- Outer wall of a fighting robot's left upper arm; it joins the shoulder's frame to the elbow's drive.
- Datum: the shoulder's roll axis. x forward (to the left, seen from outside), z up.
- Front and back walls have their inner faces at x ±22. Corner bars inside run from z -8.5 to -35, with M2 threads at x ±20, z -10.5, -19.5, -24 and -33.
- Elbow axis at x 4, z -82. A 6 mm boss on the drive's cap enters the wall there. The cap lies flat on the inner face, with M2 threads at x 4.5, z -68.6 and x -8.5, z -77.
- The forearm's plate swings 1.4 mm outside the outer face.
- A punch may push 68 N sideways at the elbow.
- Needed: 40 a year.

The wall is clamped by the bars down to z -35 and loaded at the elbow, 47 mm lower. I keep it the full 44 mm wide past the bars' ends, and narrow it only near the elbow, to a round end of 11.5 mm radius.

If it took the whole punch alone, 1.5 mm aluminium would see 68 x 47 / (44 x 1.5² / 6) = 194 MPa, under the yield of about 240. The opposite wall shares the load through the drive.

It is a flat laser-cut plate, 85 mm long. A 6.1 mm hole centres the cap's boss, and two screws hold the cap. Eight more go into the corner bars. All ten are countersunk, since the forearm passes 1.4 mm away. A 2 mm hole lies at x -4.8, z -54.3.

The part in CadQuery (millimetres):

```python
"""Arm outer mirrored.

It lies flat with its outer face on top, and y is the brief's z. It is drawn with x forward and then mirrored:
so in the result x runs backward, and the elbow lies at x -4.
"""

from math import acos, atan2, cos, hypot, radians, sin
import cadquery as cq

T = 1.5                             # the wall's thickness
BAR = 4                             # square corner bar
INSET = BAR / 2                     # from a wall to the screws in its corner bar
M2_HOLE = 2.2
SUNK_HEAD = 3                       # JCIS 10-70 type 1 countersunk head, M2
TOOL_HOLE = 2
SERVO_H = 36
SERVO_ROW, SERVO_FAR, SERVO_HALFWAY = 7.7, 28, 11               # M2 holes in the case's corners and in the idler cap
CAP_T = 8
CAP_PILOT = 6.1
STACK = SERVO_H + CAP_T                                         # between the two plates that hold a servo
LOBE = 11.5
REAR_INNER_SCREWS = [(k * SERVO_ROW, SERVO_HALFWAY) for k in (-1, 1)]


def turned(x, y, angle, about=(0, 0)):
    a = radians(angle)
    return about[0] + x * cos(a) - y * sin(a), about[1] + x * sin(a) + y * cos(a)


def both_sides(points):
    return [(k * x, y) for x, y in points for k in (-1, 1)]


ARM_TOP = -8.5
ARM_SIDE_ROW = (-10.5, -19.5, -24, -33)
ELBOW, ELBOW_SERVO_LEAN = (4, -82), 33
ARM_SIDE_SCREWS = both_sides([(STACK / 2 - INSET, z) for z in ARM_SIDE_ROW])
ARM_OUTER_SCREWS = ARM_SIDE_SCREWS + [turned(x, y, ELBOW_SERVO_LEAN, ELBOW) for x, y in REAR_INNER_SCREWS]


def lobe_tangent(corner, side):
    """Where the line from a corner touches the elbow's lobe; side is 1 or -1, counter-clockwise or clockwise."""
    dx, dy = corner[0] - ELBOW[0], corner[1] - ELBOW[1]
    angle = atan2(dy, dx) + side * acos(LOBE / hypot(dx, dy))
    return ELBOW[0] + LOBE * cos(angle), ELBOW[1] + LOBE * sin(angle)


def arm_side_plate():
    half = STACK / 2
    left, right = (-half, -62.5), (half, -75)
    return (
        cq.Workplane("XY")
        .moveTo(half, ARM_TOP)
        .lineTo(-half, ARM_TOP)
        .lineTo(*left)
        .lineTo(*lobe_tangent(left, 1))
        .threePointArc((ELBOW[0], ELBOW[1] - LOBE), lobe_tangent(right, -1))
        .lineTo(*right)
        .close()
        .extrude(T)
        .edges(cq.selectors.NearestToPointSelector((*left, T / 2)))
        .fillet(2)
        .edges(cq.selectors.NearestToPointSelector((*right, T / 2)))
        .fillet(5)
    )


def make_arm_outer():
    return (
        arm_side_plate()
        .faces(">Z")
        .workplane(origin=(0, 0, T))
        .pushPoints([ELBOW])
        .hole(CAP_PILOT)
        .pushPoints([turned(SERVO_ROW, SERVO_FAR, ELBOW_SERVO_LEAN, ELBOW)])
        .hole(TOOL_HOLE)
        .pushPoints(ARM_OUTER_SCREWS)
        .cskHole(M2_HOLE, SUNK_HEAD, 90)    # for M2 countersunk screws
    )


part = make_arm_outer()

result = part.mirror("YZ")
```
